A mobile robot carries round blanks, 30 mm in diameter, on its roof. This part holds at least 35 of them upright while it drives; the arm picks them from above and people refill it by hand.

Datum: x from the middle, y from mid-length (front negative), on the steel roof.
- Free roof: x = ±335, back to y = 500, forward to y = −301 left of the middle and −220 right of it.
- M4 threads at x = −270, 0 and 270, at y = −200 and 478.5. Collared steel spacers fit over the screws: 7 mm neck, 6.2 mm long, 15 mm collar.
- The arm's axis is at (255, −417). It can set blanks down up to 850 mm away. The opened fingers reach 28 mm from a blank's centre.

Load 200 N; 15 to 35 °C; coolant on everything. Finished parts mustn't be marked. 100 a year.

Finished parts stand in it, so I choose acetal: it doesn't scratch metal and coolant doesn't harm it. A 12 mm sheet is laser-cut, then routed for the nests and recesses.

There are 7 x 6 = 42 nests at 70 mm pitch. Opened fingers need 28 + 15 = 43 mm, so 27 mm is left for errors and hands. The farthest nest is 789 mm from the arm. Each is 30.6 mm wide and 10 mm deep, with a 2 mm lead-in, which leaves a closed 2 mm acetal floor and 8 mm of straight wall. If the nests went right through, only the parts' sides would touch acetal: their ends would stand on the painted steel roof, where worn paint and wet steel can mark them. Drain holes would be no use, as the plate lies flat on the roof; coolant that gathers in the nests is wiped out when people refill them.

Over 20 K acetal grows about 1.3 mm more than the steel roof between the front and rear screws. Screwed down hard, it would bow. One 7.3 mm hole at the front middle fixes it, and a 10.5 x 7.3 mm slot behind guides it. The other four holes are 10.5 mm, with 1.75 mm of play all round. Recesses leave 6 mm under the collars, 0.2 mm less than the necks, so the plate is held down but free to slide.

The part in CadQuery (millimetres):

```python
"""Work plate."""

import math
import cadquery as cq

SHEET = 1.5
CAB_X = 350
CAB_Y = 500
DECK_Z = 817
ROOF_Z = 1030
TUBE = 40
SLOPE = 47  # degrees; the sheet in front of the roof's left half falls away at this angle
SLOPE_RUN = (ROOF_Z - DECK_Z) / math.tan(math.radians(SLOPE))
INNER_Y = CAB_Y - SHEET
MID_Y = -200
END_RAIL_Y = INNER_Y - TUBE / 2
STEP_Y = MID_Y - TUBE / 2
WORK_T, NEST_D, NEST_LEAD, NEST_PITCH, NESTS, NESTS_Y = 12, 30.6, 2, 70, (7, 6), 45  # nests for 30 mm blanks, too deep for them to tip out
NEST_FLOOR = 2  # acetal under the parts' ends, which keeps them off the steel roof
WORK_SCREWS = [(x, y) for x in (-270, 0, 270) for y in (MID_Y, END_RAIL_Y)]
WORK_FIXED, WORK_GUIDE = (0, MID_Y), (0, END_RAIL_Y)  # the acetal plate grows from a close hole, along a slot, and is only held down at its corners
SPACER_D = 7
SPACER_FIT = 0.3
WORK_PLAY = 3.5
WORK_FLOOR = 6
WORK_RECESS = 19


def make_work_plate():
    x, front, rear = CAB_X - 18, SLOPE_RUN - CAB_Y + 6, CAB_Y - 8
    plate = (
        cq.Workplane("XY")
        .polyline([(-x, front), (-8, front), (-8, STEP_Y + 2), (x, STEP_Y + 2), (x, rear), (-x, rear)])
        .close()
        .extrude(WORK_T)
        .edges("|Z")
        .fillet(8)
    )
    plate = (
        plate.faces(">Z")
        .workplane(origin=(0, NESTS_Y, 0))
        .rarray(NEST_PITCH, NEST_PITCH, *NESTS)
        .circle(NEST_D / 2)
        .cutBlind(NEST_FLOOR - WORK_T)
        .faces(">Z")
        .edges(cq.selectors.RadiusNthSelector(-1))
        .chamfer(NEST_LEAD)  # lead-in
    )
    return (
        plate.faces(">Z")
        .workplane(origin=(0, 0, 0))
        .pushPoints(WORK_SCREWS)
        .circle(WORK_RECESS / 2)
        .cutBlind(WORK_FLOOR - WORK_T)
        .pushPoints([WORK_FIXED])
        .hole(SPACER_D + SPACER_FIT)
        .pushPoints([at for at in WORK_SCREWS if at not in (WORK_FIXED, WORK_GUIDE)])
        .hole(SPACER_D + WORK_PLAY)
        .pushPoints([WORK_GUIDE])
        .slot2D(SPACER_D + WORK_PLAY, SPACER_D + SPACER_FIT, 90)
        .cutThruAll()
    )


result = make_work_plate()
```
